- Presses a camera crane's boom down into its saddle, by hand and without tools.
- The boom is a square tube, 100 mm wide with 12 mm corner radii; it runs along y.
- Four upright M10 studs stand at 150 mm across the boom and 140 mm along it, centred on the saddle. Each gets a 50 mm star knob, good for about 2 kN of pull.
- The saddle below is 204 mm across and 196 mm along, with bevelled corners; the boom's seat in it is 188 mm long. Nothing should stick out past it, as people work close by.
- The camera's weight tries to tip the boom forward over the seat's front edge with up to 340 N m.
- It comes off whenever the boom does. 4 a year.

Four knobs give 8 kN. About the seat's front edge, 94 mm from the middle, that holds 8 × 94 = 752 N m against the 340 that the camera brings, so a plain flat plate across the boom is enough.

It bends where it leaves the tube's flat top, 38 mm from the middle. The studs pull 37 mm further out: 4,000 × 37 = 148,000 N mm on each side. At 12 mm thick and 196 mm long, the section there sees 31 MPa. At 6 mm it would see 126 MPa and bend eight times as far, and the knobs would feel soft.

I laser-cut it from 6061 plate. The outline repeats the saddle's, bevels included, so no corner stands out. The holes are 11 mm, which lets the plate drop over all four studs at once.

The model, in CadQuery:

```python
"""Clamp plate."""

import cadquery as cq

CLEAR = {3: 3.4, 4: 4.5, 5: 5.5, 6: 6.6, 8: 9, 10: 11}
SADDLE_CORNERS = ((102, 70), (64, 98))
STUDS = (150, 140)
CLAMP_T = 12


def mirrored(half):
    """The corners of an outline that is the same on both sides of x = 0."""
    return [*half, *[(-x, y) for x, y in half[::-1]]]


(a, b), (c, d) = SADDLE_CORNERS

plate = (
    cq.Workplane("XY")
    .polyline(mirrored([(c, -d), (a, -b), (a, b), (c, d)]))
    .close()
    .extrude(CLAMP_T)
    .edges("|Z")
    .fillet(3)
    .faces(">Z")
    .workplane(origin=(0, 0, CLAMP_T))
    .rarray(*STUDS, 2, 2)
    .hole(CLEAR[10])
)

result = plate
```
